The driver of a platform truck stands on two hinged footplates ahead of the frame. Two upright carriers, 230 apart, hold them and also the steering cross shaft. Design the carrier; 40 are needed a year.

Positions are forward of the frame's front face, and above the ground.

- The frame face runs from 512 to 612, with clearance holes for M10 at 548 and 586. Screws come from behind.
- Cross shaft at 34, 520: a bronze bush, 32 outside and 20 long, pressed in.
- Hinge rod at 10, 200 and rest rod at 70, 184. Both are 20 thick and must not turn or slide.
- A rising footplate, tread at 230, must be stopped by an edge at 70.
- A pedal switch sits on two M4 screws, 20 apart, centred at 40, 205.5.
- Worst load: 1.27 kN on one carrier, 310 forward.

All the interfaces lie in one upright plane, so a single profile of S355 plate can hold them. I cut it by laser, bore the bush seat, and drill and tap the rest.

It is 20 thick. That matches the bush, and it leaves 5 of metal on each side of the M10 threads, which run 22 deep into the rear edge.

The upright is 46 wide, from 24 to 70 forward, and its front edge is the footplate's stop. The load acts 263 ahead of its middle: 1.27 kN x 263 mm = 334 N m, on a section modulus of 20 x 46² / 6 = 7050 mm³. That gives 47 MPa.

The foot widens to 102 to take both rods in 20.3 holes. A hole comes up from the foot's underside to each rod, for an M8 set screw that locks it. The rear inner corner, between upright and foot, has a radius of 20.

CAD program (FreeCAD, mm):

```python
"""Footplate hanger. x runs backward from the frame's front face, so places forward of it are negative; y is the height above the ground, and z runs across the plate from its middle."""

import math

import FreeCAD as App
import Part
from FreeCAD import Vector

Y, Z = Vector(0, 1, 0), Vector(0, 0, 1)
PITCH = {3: 0.5, 4: 0.7, 5: 0.8, 6: 1, 8: 1.25, 10: 1.5, 12: 1.75, 14: 2, 16: 2, 20: 2.5}
FRAME_Z = 512
BUSH_D = 32
SHAFT_X = -34
SHAFT_Z = 520
HANGER_T = 20
HANGER_FRONT = -70
HANGER_SCREW_Z = (548, 586)
HINGE, REST, FOOT_Z, ROD_HOLE = (-10, 200), (-70, 184), 164, 20.3
PEDAL_SWITCH = (-40, 205.5)


def outline(points, z):
    """A face at height z through corners (x, y) or (x, y, radius)."""
    corners = [Vector(p[0], p[1], z) for p in points]
    arcs = []
    ends = []
    for i, p in enumerate(points):
        corner = corners[i]
        if len(p) == 2:
            arcs.append(None)
            ends.append((corner, corner))
            continue
        radius = p[2]
        u = (corners[i - 1] - corner).normalize()
        v = (corners[(i + 1) % len(corners)] - corner).normalize()
        half = u.getAngle(v) / 2
        setback = radius / math.tan(half)
        start, end = corner + u * setback, corner + v * setback
        middle = corner + (u + v).normalize() * (radius / math.sin(half) - radius)
        arcs.append(Part.Arc(start, middle, end).toShape())
        ends.append((start, end))

    edges = []
    for i, arc in enumerate(arcs):
        if arc:
            edges.append(arc)
        edges.append(Part.LineSegment(ends[i][1], ends[(i + 1) % len(ends)][0]).toShape())
    return Part.Face(Part.Wire(edges))


def drill(shape, d, spots, way, depth):
    for spot in spots:
        shape = shape.cut(Part.makeCylinder(d / 2, depth, Vector(*spot), way))
    return shape


def blind(shape, d, spots, way, depth):
    """Holes that end in the drill's point."""
    shape = drill(shape, d, spots, way, depth)
    for spot in spots:
        shape = shape.cut(Part.makeCone(d / 2, 0, 0.3 * d, Vector(*spot) + way * depth, way))
    return shape


def tap(shape, m, spots, way, depth):
    """Blind threads, drilled three pitches deeper."""
    shape = blind(shape, round(m - PITCH[m] + 0.01, 1), spots, way, depth + 3 * PITCH[m])
    return drill(shape, m, spots, way, depth)


def shaft_carrier(foot):
    """A plate that is screwed to the front member and carries the steering shaft."""
    points = [(0, FRAME_Z - 10), (0, 606), (-30, 606, 10), (HANGER_FRONT, 560, 20), *foot]
    shape = outline(points, -HANGER_T / 2).extrude(Z * HANGER_T)
    shape = drill(shape, BUSH_D, [(SHAFT_X, SHAFT_Z, -HANGER_T / 2)], Z, HANGER_T)
    return tap(shape, 10, [(0, z, 0) for z in HANGER_SCREW_Z], Vector(-1, 0, 0), 22)


SWITCH_HOLES = (-10, 10)

face = -HANGER_T / 2
part = shaft_carrier([(HANGER_FRONT, 216), (-90, 204, 8), (-90, FOOT_Z, 8), (12, FOOT_Z, 8), (12, 220, 8), (-24, 240, 20), (-24, 480, 20)])
part = drill(part, ROD_HOLE, [(*HINGE, face), (*REST, face)], Z, HANGER_T)
for x, z in (HINGE, REST):
    part = drill(part, 8, [(x, FOOT_Z, 0)], Y, z - FOOT_Z)
part = drill(part, 4, [(PEDAL_SWITCH[0] + u, PEDAL_SWITCH[1], face) for u in SWITCH_HOLES], Z, HANGER_T)

result = part.removeSplitter()
Part.show(result)
```
